- Sliding block of an evaporator's lift: it carries the glass head up and down two guide rods.
- Datum: midway between the rods, at the seat of the tilt clamp on top; y rearward.
- Rods at x ±48, each with a ball bushing 28 mm across and 70 mm long, glued into the block.
- Tilt clamp: M6 threads at x ±16, screwed from below. A 19 mm gas spring passes up the middle to it.
- Winch rope: pulls down at (3, −34.4) by an M4 stud.
- Hood: front bosses meet the block at y −19, x ±27, z −13, with screws from behind. The back cover meets it at y 19, with M4 screws at x ±27, z −33. Cable clip, M4, at x −27, z −60.
- Loads: 100 N up to 221 mm in front of the rods; rope 120 N in use.
- Its lower end dips into a column 143 mm wide inside, clear to y 26.
- 2,000 a year.

The block has to keep two bushings parallel under a load that hangs far forward. Its outline and large bores run vertically, so one 6063 extrusion is sawn to length. Both 28 mm seats are then bored in one set-up, as bushings out of line would bind on the rods.

It is 70 mm high, the full length of the bushings. The upper and lower halves of a bushing bear about 35 mm apart, so the tipping moment puts about (100 × 221 + 120 × 34.4) / (2 × 35) = 375 N on each half; half the height would double that.

The section is 134 × 38 mm with round ends, which leaves 5 mm of wall round each bushing. The middle hole is 20.5 mm, so the gas spring passes without touching. Two 6.6 mm holes beside it take the clamp's long bolts.

A nose on the front holds the M4 thread in line with the rope. The hood's screws pass from back to front through 4.5 mm holes; three M4 threads in the back take the cover and the clip.

The part in build123d (millimetres):

```python
"""Carriage. The brief's datum lies at (0, 221, 405) here; z is up and y rearward."""

from math import radians, tan
from build123d import *

ROD_X = 48
ROD_Y = 221
BUSH_D = 28
STRUT_D = 19
CARRIAGE_Z, CARRIAGE_H, CARRIAGE_R, BOLT_X, HOOD_SCREW_X = 335, 70, 19, 16, 27
HOOD_SCREW_Z = 392
BACK_SCREW_Z = 372
CLIP_Z = 345
CAP_SCREW_Z = 560
ROD_TOP, RODS = CARRIAGE_Z + CARRIAGE_H, [(-ROD_X, ROD_Y), (ROD_X, ROD_Y)]
WINCH = (-8, 180, 67)
DRUM_R, ROPE_D = 6, 1.2  # the rope is a limp HMPE braid of 1.5 kN, on a drum of ten times its size
TO_Y = Rot(X=-90)
HERE = Location()
CUT = Mode.SUBTRACT


def outline(points):
    """A face through points (x, y). Two more numbers: reached by an arc through them. One more: the corner's radius."""
    with BuildSketch() as sketch:
        with BuildLine():
            for a, b in zip(points[-1:] + points, points):
                if len(b) > 3:
                    ThreePointArc(a[:2], b[2:4], b[:2])
                else:
                    Line(a[:2], b[:2])
        make_face()
        for p in points:
            if len(p) % 2:
                fillet(sketch.vertices().sort_by_distance((*p[:2], 0))[0], p[-1])
    return sketch.face()


def turned(points, at=HERE, mode=Mode.ADD):
    """Revolves a section of (radius, height)."""
    add(at * Solid.revolve(Plane.XZ * outline(points), 360, Axis.Z), mode=mode)


def rod(d, start, end, at=HERE, mode=Mode.ADD, draft=0):
    """A round boss or hole, d across at its start and narrowing by the draft."""
    turned([(0, start), (d / 2, start), (d / 2 - abs(end - start) * tan(radians(draft)), end), (0, end)], at, mode)


def prism(face, start, end, at=HERE, mode=Mode.ADD, draft=0):
    """Extrudes a face from one height to another, narrowing by the draft."""
    way = (0, 0, abs(end - start))
    solid = Solid.extrude_taper(face, way, draft) if draft else Solid.extrude(face, way)
    add(at * Pos(Z=start) * (solid if end > start else solid.mirror(Plane.XY)), mode=mode)


def oblong(w, h, r=0, x=0, y=0):
    return outline([(x + i * w / 2, y + j * h / 2, r)[:3 if r else 2] for i, j in ((-1, -1), (1, -1), (1, 1), (-1, 1))])


DRUM_BED = (7, 15)
ROPE = (WINCH[0] + sum(DRUM_BED) / 2, WINCH[1] + DRUM_R + ROPE_D / 2)
CARRIAGE_BOLTS = [(-BOLT_X, ROD_Y), (BOLT_X, ROD_Y)]
CARRIAGE_TAPPED = [(-HOOD_SCREW_X, BACK_SCREW_Z), (HOOD_SCREW_X, BACK_SCREW_Z), (-HOOD_SCREW_X, CLIP_Z)]
HOOD_SCREWS, CAP_SCREWS = ([(x, z) for x in (-HOOD_SCREW_X, HOOD_SCREW_X)] for z in (HOOD_SCREW_Z, CAP_SCREW_Z))


def carriage_section(bore=BUSH_D):
    with BuildSketch() as s:
        with Locations((0, ROD_Y)):
            SlotCenterToCenter(2 * ROD_X, 2 * CARRIAGE_R)
            Circle(STRUT_D / 2 + 0.75, mode=CUT)
        add(oblong(10, 28, 4, ROPE[0], ROPE[1] + 9))
        with Locations(*RODS):
            Circle(bore / 2, mode=CUT)
        with Locations(*CARRIAGE_BOLTS):
            Circle(3.3, mode=CUT)
    return s.face()


back = ROD_Y + CARRIAGE_R
with BuildPart() as p:
    prism(carriage_section(), CARRIAGE_Z, ROD_TOP)
    rod(4, CARRIAGE_Z, CARRIAGE_Z + 12, Pos(ROPE), CUT)
    for x, z in HOOD_SCREWS:
        rod(4.5, ROD_Y - CARRIAGE_R, back, Pos(x, 0, z) * TO_Y, CUT)
    for x, z in CARRIAGE_TAPPED:
        rod(4, back - 12, back, Pos(x, 0, z) * TO_Y, CUT)

result = p.part
```
